In a robot's aluminium wrist, short cross shafts carry a mitre gear at one end and a belt pulley at the other. This part holds such a shaft so that it can be assembled on a bench.

- Datum: the gears' apex, on the shaft's axis.
- Two 15 × 35 × 11 ball bearings, with outer faces at 55 and 124.
- The gear is 69 across and goes in with the part, through a 72 hole.
- The housing has a 95 bore with its floor at 80, and the 72 hole beyond.
- The pulley's teeth begin at 132.
- Peak 40 N m and 1.1 kN of belt pull, up to 3,850 rpm.
- One of the three also acts as a pivot: a bearing of 95 bore sits on it from 96 to 109 and brings about 5 kN.
- Warm grease, to 80 °C. 900 a year.

The two bearings must stay in line and tight while the wrist warms up. In aluminium their seats would open, so the part is C45, turned in one piece and ground on its fits.

The body is 95 across from 80 to 124 and rests on the housing's floor. Ahead of it a nose of 60 reaches through the 72 hole to carry the inner bearing close to the gear. The bearing centres are 58 apart, so the belt, overhung by 25.5, loads the outer one with about 1.1 × 83.5 / 58 = 1.6 kN.

Both seats are 0.012 under the bearing's 35. Between them the bore narrows to 30, and its two shoulders locate the rings.

Outside, the diameter is 0.04 under 95. That slips into the housing and equally into the pivot bearing, so one part serves all three places. At the pivot, retaining compound must fill the gap: left dry, the bearing's ring would creep and wear under its 5 kN. Four M5 screws on an 83 circle run the full 44 mm, and their heads end 3 mm short of the pulley.

The part in build123d (millimetres):

```python
"""Cartridge."""

from cmath import phase
from collections import namedtuple
from functools import cache
from math import cos, radians, sin
from build123d import *

class Sizes:
    def __init__(self, **sizes):
        self.__dict__.update(sizes)


CLEARANCE = {3: 3.4, 4: 4.5, 5: 5.5, 6: 6.6, 8: 9, 10: 11, 12: 13.5, 16: 17.5, 20: 22}
SLIP = 0.04
TIGHT = 0.012
LEAD = 0.6                          # lead-in chamfer
Bolts = namedtuple("Bolts", "d length count pcd start", defaults=(0,))
Bearing = namedtuple("Bearing", "name bore od width grams")
MITRE = Sizes(module=2.5, teeth=26, face=14, back=55, toe=25, hub=30, backlash=0.25, shim=15, hollow=(42, 59))  # back: with the shim that sets the mesh
CARTRIDGE = Sizes(od=95, nose=60, floor=80, end=124, mouth=72, bearing=Bearing("6202", 15, 35, 11, 45), screws=Bolts(5, 55, 4, 83, 45))


def polar(r, angle):
    return r * cos(radians(angle)), r * sin(radians(angle))


def bolt_circle(bolts, at=Location()):
    return [at * Pos(*polar(bolts.pcd / 2, bolts.start + k * 360 / bolts.count)) for k in range(bolts.count)]


def up(z):
    return Pos(0, 0, z)


def outline(corners, radius=0, plane=Plane.XY):
    """A sketch through corners, which are rounded by a radius: the one for all, or their own as a third number."""
    with BuildSketch(plane) as sketch:
        Polygon(*[corner[:2] for corner in corners], align=None)
        for x, y, r in ((*corner, radius)[:3] for corner in corners):
            if r:
                fillet(sketch.vertices().sort_by_distance((x, y))[0], r)
    return sketch.sketch


def stepped(start, outside, inside=(), lead=LEAD):
    """The corners (r, z) of a round piece from its steps (diameter, z where it ends), with a lead-in on each outside corner."""
    def side(steps):
        return [complex(d / 2, z) for (d, end), begin in zip(steps, [start] + [z for _, z in steps]) if end != begin for z in (begin, end)]
    loop, corners = side(list(outside)) + side(list(inside) or [(0, outside[-1][1])])[::-1], []
    for a, b, c in zip(loop[-1:] + loop, loop, loop[1:] + loop[:1]):
        size = min(lead, abs(b - a) / 3, abs(c - b) / 3) if b.real and phase((c - b) / (b - a)) > 0 else 0
        corners += [b + (a - b) / abs(a - b) * size, b + (c - b) / abs(c - b) * size] if size > 0.25 else [b]
    return [(p.real, p.imag) for p in corners]


def revolved(corners, radius=0):
    with BuildPart() as body:
        revolve(outline(corners, radius, Plane.XZ), Axis.Z)
    return body.part


def turned(start, outside, inside=(), lead=LEAD):
    return revolved(stepped(start, outside, inside, lead))


def cut(shape, *places):
    with Locations(*places or [Location()]):
        add(shape, mode=Mode.SUBTRACT)


@cache
def hole(d, depth):
    return turned(-depth, [(d, 0)], lead=0)


@cache
def make_cartridge():
    """It carries a cross shaft; z runs out from the apex of the mitre gears."""
    bearing, start = CARTRIDGE.bearing, MITRE.back
    with BuildPart() as cartridge:
        add(turned(start, [(CARTRIDGE.nose, CARTRIDGE.floor), (CARTRIDGE.od - SLIP, CARTRIDGE.end)],
                   [(bearing.od - TIGHT, start + bearing.width), (bearing.od - 5, CARTRIDGE.end - bearing.width), (bearing.od - TIGHT, CARTRIDGE.end)]))
        cut(hole(CLEARANCE[5], CARTRIDGE.end - CARTRIDGE.floor), *bolt_circle(CARTRIDGE.screws, up(CARTRIDGE.end)))
    return cartridge.part


result = make_cartridge()
```
